- Front wall of a drone's battery cage. It stiffens the cage against racking and lets air reach the pack.
- Datum: centre of the front opening, 208 mm wide between two corner posts and 157 mm high between tray and lid.
- Each post has a ledge from 95 to 104 mm off centre, 1.5 mm behind the post's front face.
- M3 threads in the ledges at (±99, ±64) and (±99, ±42).
- The ears of a camera bracket lie on this wall, from 69 to 104 mm off centre, and are screwed through it into the upper two threads on each side. They need a flush surface.
- Load: 147 N sideways at the lid, from a 15 kg pack at 2 g.
- Rain, dust and vibration; hands reach round it.
- Quantity: 500 a year.

A thin sheet is stiff in its own plane, and racking is exactly that load. I take 5052-H32, 1.5 mm thick, so the panel fills the ledges and lies flush under the bracket's ears. At 207.2 by 156.2 mm it has 0.4 mm of play on every side.

Air passes through a lattice of slots at 45 degrees, 7.5 mm wide and 16 mm apart. The 8.5 mm strips between them run as diagonals, and 7 mm bridges tie the strips together, so the wall still braces the cage. The lattice ends 94 mm off centre, 1 mm short of the ledges, so no slot opens onto a post.

The holes are 3.6 mm for M3. I repeat the ears' holes at the bottom, so the panel can't be fitted the wrong way up.

All of it is one laser-cut outline without bends. The many slot edges are then broken on a router for the sake of hands, and the panel is anodised.

CAD program (CadQuery, mm):

```python
"""End panel."""

import math
import cadquery as cq

CAGE_X = 118
CAGE_H = 157
PANEL_T = 1.5
POST_FACE = 14
POST_LEG = 23
PANEL_SCREW = 19
PANEL_SCREW_Z = 64
SLOT_W, SLOT_PITCH, SLOT_BRIDGE, SLOT_RUN = 7.5, 16, 7, (42, 20)
BRACE_SCREW_Z = 42  # the bracket's flanges turn out into ears, which two screws each hold on the front posts


def sin(angle):
    return math.sin(math.radians(angle))


def cos(angle):
    return math.cos(math.radians(angle))


def polar(r, angle, aside=0):
    return r * cos(angle) - aside * sin(angle), r * sin(angle) + aside * cos(angle)


def lattice(half_w, half_h):
    """Rows of slanting slots, long and short in turn, that fill a window."""
    slots, reach = [], (half_w + half_h) * cos(45)
    for row in range(-int(reach // SLOT_PITCH), int(reach // SLOT_PITCH) + 1):
        across = row * SLOT_PITCH
        start = max(across - half_w / cos(45), -across - half_h / cos(45)) + SLOT_W / 2
        end = min(across + half_w / cos(45), -across + half_h / cos(45)) - SLOT_W / 2
        k = row
        while end - start > SLOT_W + 2:
            run = min(SLOT_RUN[k % 2], end - start)
            slot = (
                cq.Workplane("XY")
                .rect(run, SLOT_W)
                .extrude(PANEL_T)
                .edges("|Z")
                .fillet(1.5)
                .rotate((0, 0, 0), (0, 0, 1), 45)
                .translate((*polar(start + run / 2, 45, across), 0))
            )
            slots.append(slot.val())
            start, k = start + run + SLOT_BRIDGE, k + 1
    return cq.Workplane(obj=cq.Compound.makeCompound(slots))


def panel_screws(half):
    return [(sx * (half - PANEL_SCREW), sz * PANEL_SCREW_Z) for sx in (-1, 1) for sz in (-1, 1)]


BRACE_SCREWS = [(sx * (CAGE_X - PANEL_SCREW), sz * BRACE_SCREW_Z) for sx in (-1, 1) for sz in (-1, 1)]

result = (
    cq.Workplane("XY")
    .rect(2 * (CAGE_X - POST_FACE) - 0.8, CAGE_H - 0.8)
    .extrude(PANEL_T)
    .edges("|Z")
    .fillet(1)
    .faces(">Z")
    .workplane(origin=(0, 0, 0))
    .pushPoints(panel_screws(CAGE_X) + BRACE_SCREWS)
    .hole(2 * 1.8)
    .cut(lattice(CAGE_X - POST_LEG - 1, CAGE_H / 2 - 9))
)
```
